Design the base that carries a 38 kg vacuum pump on casters, 300 a year, for indoor use. Datum: top face, front edge, centreline; x across, y back, in mm.

- Footprint of the covers, not to be exceeded: 180 × 540.
- Two caster rails, 172 × 52 and 18.5 high, are welded underneath at y 30.5 and 509.5. The casters' pins stand at x ±71, y 28 and 512.
- Pump block, most of the mass: four M6 studs at x ±56, y 174 and 406, with nuts below.
- Electrics bridge: M4 screws from below at x ±80, y 72 and 150.
- M4 screws from above: (±70, 478), (−14, 103), (−66, 103), (−28, 35), (−28, 49).
- M4 earth terminals: (60, 84), (12, 75), (−64.5, 64), (−45, 507), (±74, 200).
- Drain plugs above (0, 353) and (0, 445) must be reached from below with a key.

The load hangs between casters 484 mm apart. Two loads of 187 N at the mounts bend the tray with 25 N m. A flat 2.5 mm sheet would sag more than 10 mm. With skirts folded down 21 mm all round, the stress at their edges is about 40 MPa and the sag about 0.3 mm.

So it is one laser-cut and folded sheet of 2.5 mm DC01, powder-coated, 178 × 540 mm. The skirts end level with the undersides of the rails. The end skirts are folded first and the side skirts between them, with 2.5 mm reliefs at the corners so that the bends don't tear.

The mount holes are 7 mm for M6 and the bridge's holes 5 mm for M4. The bridge's four end 2 mm from the start of the side bends, and a hole needs about 5 mm there, twice the sheet, to stay round. So the laser only marks the centres of these four, and they are drilled after folding. Screws from above need threads, so those holes are 5.4 mm for clinch nuts. The earth terminals are pressed-in studs in 4 mm holes. The powder coat insulates, so it is masked off the studs, the top face round them and the places under the bridge's feet. Two 30 mm holes let a key and the draining liquid past.

The model, in OpenSCAD, shows the folded tray with all its holes; notes beside them say which four are drilled after folding, and where the coat is masked:

```openscad
// Tray.

$fn = 96;
eps = 0.01;

BOTH = [1, -1];
CLINCH_HOLE = 5.4;
TRAY_H = 21;
DEPTH = 540;
TRAY_W = 178;
TRAY_T = 2.5;
TRAY_R = 2;
SERVICE_HOLE = 30;
BLOCK_Y = 190;
STAGE_WIDTHS = [52, 32, 20, 14, 10];
PARTITION = 10;
END_WALL = 32;
STAGES = [
    for (i = 0, y = 0; i < len(STAGE_WIDTHS); y = y + STAGE_WIDTHS[i] + PARTITION, i = i + 1)
        [y, y + STAGE_WIDTHS[i]]
];
LAST_STAGE = STAGES[len(STAGES) - 1];
BLOCK_L = LAST_STAGE[1] + END_WALL;
BALLAST_BOSS = [0, (LAST_STAGE[0] + LAST_STAGE[1]) / 2];
FOOT_X = 56;
PLATE_T = 32;
OIL_PORT_AT = 23;
OIL_Y = BLOCK_Y + BLOCK_L + PLATE_T + OIL_PORT_AT;
TRAY_DRAINS = [[0, OIL_Y], [0, BLOCK_Y + BALLAST_BOSS[1]]];
MOUNTS = [for (y = [BLOCK_Y - PLATE_T / 2, BLOCK_Y + BLOCK_L + PLATE_T / 2], s = BOTH) [s * FOOT_X, y]];
DUCT_Y = DEPTH - 48;
DUCT_SCREWS = [for (s = BOTH) [s * 70, DUCT_Y - 14]];
CHASSIS_SCREWS = [for (s = BOTH, y = [72, 150]) [s * 80, y]];
FILTER = [-40, 103];
FILTER_HOLES = 52;
FUSES = [-28, 42];
FUSE_PITCH = 14;
// on the tray: for the incoming earth, the filter and the four covers
EARTH_STUDS = [[60, 84], [12, 75], [-64.5, 64], [-45, DEPTH - 33], for (s = BOTH) [s * 74, 200]];
FILTER_SCREWS = [for (s = BOTH) [FILTER[0] + s * FILTER_HOLES / 2, FILTER[1]]];
FUSE_SCREWS = [for (s = BOTH) [FUSES[0], FUSES[1] + s * FUSE_PITCH / 2]];
TRAY_NUTS = concat(DUCT_SCREWS, FILTER_SCREWS, FUSE_SCREWS);

bend = TRAY_T + TRAY_R;
start = bend + TRAY_T;
SKIRT_R = 3;

// Points on an arc about c, from angle a to angle b
function arc(c, r, a, b) =
    let (n = $fn / 4)
    [for (i = [0 : n]) c + r * [cos(a + (b - a) * i / n), sin(a + (b - a) * i / n)]];

// A rectangle hanging from the x axis, with its upper corners rounded
module outline(w, h, r) {
    polygon(concat(
        [[-w / 2, -h], [w / 2, -h]],
        arc([w / 2 - r, -r], r, 0, 90),
        arc([r - w / 2, -r], r, 90, 180)
    ));
}

// The section of the sheet with a skirt folded down at each side
module folded(w) {
    difference() {
        outline(w, TRAY_H, bend);
        translate([0, -TRAY_T])
            outline(w - 2 * TRAY_T, TRAY_H - TRAY_T + eps, TRAY_R);
    }
}

// Through holes, sunk from each place against its z
module bore(places, d, depth) {
    for (p = places)
        translate([p[0], p[1], -depth - eps])
            cylinder(d = d, h = depth + 2 * eps);
}

// The plate and its end skirts, with rounded lower corners
module end_skirts() {
    intersection() {
        translate([0, DEPTH / 2, 0])
            rotate([90, 0, 90])
                linear_extrude(TRAY_W + 2 * eps, center = true)
                    folded(DEPTH);
        translate([0, -eps, -TRAY_H])
            rotate([-90, 0, 0])
                linear_extrude(DEPTH + 2 * eps)
                    outline(TRAY_W, TRAY_H + eps, SKIRT_R);
    }
}

module side_skirts() {
    translate([0, DEPTH - start, 0])
        rotate([90, 0, 0])
            linear_extrude(DEPTH - 2 * start)
                folded(TRAY_W);
}

difference() {
    union() {
        // The side skirts are folded between reliefs, behind the end skirts
        difference() {
            end_skirts();
            for (s = BOTH)
                translate([s * TRAY_W / 2, DEPTH / 2, -TRAY_T / 2])
                    cube([2 * bend, DEPTH - 2 * bend, TRAY_T + 2 * eps], center = true);
        }
        side_skirts();
    }
    // Holes for the drains, mounts, chassis, duct, filter, fuses and earth studs
    bore(TRAY_DRAINS, SERVICE_HOLE, TRAY_T);
    bore(MOUNTS, 7, TRAY_T);
    // The chassis' four are drilled after folding, as they end 2 from the side bends; no powder coat on top under its feet
    bore(CHASSIS_SCREWS, 5, TRAY_T);
    bore(TRAY_NUTS, CLINCH_HOLE, TRAY_T);
    // No powder coat on the earth studs, nor on the top face round them
    bore(EARTH_STUDS, 4, TRAY_T);
}
```
